Each of the four ropes that carry a flying camera pulls on a central hub through a small link. The link lets the rope swing 30° either way in plan and rise between 10 and 60°.

Take the upright swivel pin as datum. It is 8 mm thick, with a 25 mm shoulder between head and washer. It passes through a hub lug 10 mm thick with a 12 mm end radius. Bush flanges, 15 mm across and 1 mm thick, cover both faces of the lug.

The rope's level hinge pin lies 25 mm outward, at mid-height. It turns in two flanged bushes pressed in from the sides: 10 mm outside, 4.5 mm deep, flange 1 mm. The rope end's two plates stand 23.9 mm apart there. Beyond the hinge, 25 mm is free.

Pull is up to 1,200 N at any of these angles, in rain. Make 40 a year.

The steep pull decides the material. At 60° it lifts the hinge with 1,040 N at 25 mm, and the jaws lean on the bush flanges at 7.5 mm radius. The upper jaw then takes about 1,210 N at 22.5 mm from its root. Over 21.6 × 6.2²/6 = 138 mm³ that is 197 MPa, even if the pin helps nothing. 6061 would leave little margin, so I mill it from 7075 and hard anodise it.

A 12.3 mm slot takes the 12 mm lug and flanges with 0.3 mm of play. It ends 15 mm from the pin, 3 mm clear of the lug's radius, with rounded roots. The body is 24.7 mm high, so the shoulder screw can tighten without pinching it. At 21.6 mm wide plus two flanges, it has 0.3 mm between the rope's plates. The two jaws are reamed in line, and the nose is rounded.

CAD program (FreeCAD, mm):

```python
"""Swivel link."""

import FreeCAD as App
import Part
from FreeCAD import Vector

HUB_T = 10
LINK_L, LINK_W, LINK_H, LINK_TAIL, LINK_THROAT, LINK_PLAY = 25, 21.6, 24.7, 10, 15, 0.3
ROPE_PIN_D = 8
BUSH_D = 10
BUSH_T = 1


def block(x0, x1, width, height):
    return Part.makeBox(x1 - x0, width, height, Vector(x0, -width / 2, -height / 2))


def cross_edges(shape, x_min):
    """Edges along Y that lie beyond x_min."""
    return [e for e in shape.Edges if e.BoundBox.YLength > 1 and e.CenterOfMass.x > x_min]


def make_swivel_link():
    side = block(-LINK_TAIL, LINK_L + LINK_TAIL, LINK_W, LINK_H)
    side = side.makeFillet(9, cross_edges(side, LINK_L))

    throat = block(-LINK_THROAT, LINK_THROAT, LINK_W + 2, HUB_T + 2 * BUSH_T + LINK_PLAY)
    throat = throat.makeFillet(2.6, cross_edges(throat, 0))

    bush = Part.makeCylinder(BUSH_D / 2, LINK_W + 2, Vector(LINK_L, -LINK_W / 2 - 1, 0), Vector(0, 1, 0))
    rope_pin = Part.makeCylinder(ROPE_PIN_D / 2, LINK_H + 2, Vector(0, 0, -LINK_H / 2 - 1))
    return side.cut(throat).cut(bush).cut(rope_pin)


result = make_swivel_link()
Part.show(result)
```
